We need 100,000 of these a year, five to each towel rack: four side by side as a shelf, and one below as a hanging rail. Each spans two castings whose shoulders are 543 mm apart. A shoulder is 11 mm deep and 16 mm high with edges rounded 1.2 mm, and the bar must run flush with it on all four sides. From each shoulder a spigot 9 × 14 mm, corners rounded 1 mm, points 12 mm into the bar and narrows slightly to its tip. The joint is bonded and wants about 0.2 mm of adhesive all round.

The worst load is a 100 N tug at mid-span, outwards and down at 45°. Under 20 N at mid-span the sag must stay below 1 mm. Five bars together may weigh 1 kg. They live in damp bathroom air and are seen from every side.

At 1 kg for five, a solid steel bar is out: it would weigh 0.75 kg. A stainless 304 tube with a 0.8 mm wall weighs 0.17 kg, and its cut ends don't rust.

The outside is 11 × 16 mm with 1.2 mm corners, to match the shoulders. The wall leaves a bore of 9.4 × 14.4 mm, which is 0.2 mm clear of the spigot's root on every side.

With I = 1,350 mm⁴, 20 N at mid-span gives 0.25 mm of sag. The 100 N tug puts 9.6 N m on each axis; over moduli of about 169 and 136 mm³ that adds up to some 120 MPa at a rounded corner, below yield.

This is no stock section, but 54 km a year justifies drawing it to order. The tube is sawn long, then both ends are milled square to 543 mm so that the joints close. It has no holes and no handed features, so one part serves all five places.

CAD program (CadQuery, mm):

```python
"""Bar."""

import cadquery as cq

WIDTH = 648
BAR_H = 16
BAR_D = 11
BAR_WALL = 0.8  # tube drawn to order, with its bore within 0.1 and its seam drawn flat
EDGE_R = 1.2
ARM_W = 48
STUB_L = 4.5
ARM_X = (WIDTH - ARM_W) / 2
SHOULDER_X = -ARM_W / 2 - STUB_L
BAR_L = 2 * (ARM_X + SHOULDER_X)

bore = (
    cq.Workplane("XY")
    .box(BAR_L, BAR_D - 2 * BAR_WALL, BAR_H - 2 * BAR_WALL)
    .edges("|X")
    .fillet(EDGE_R - BAR_WALL)
)

bar = (
    cq.Workplane("XY")
    .box(BAR_L, BAR_D, BAR_H)
    .edges("|X")
    .fillet(EDGE_R)
    .cut(bore)
)

result = bar
```
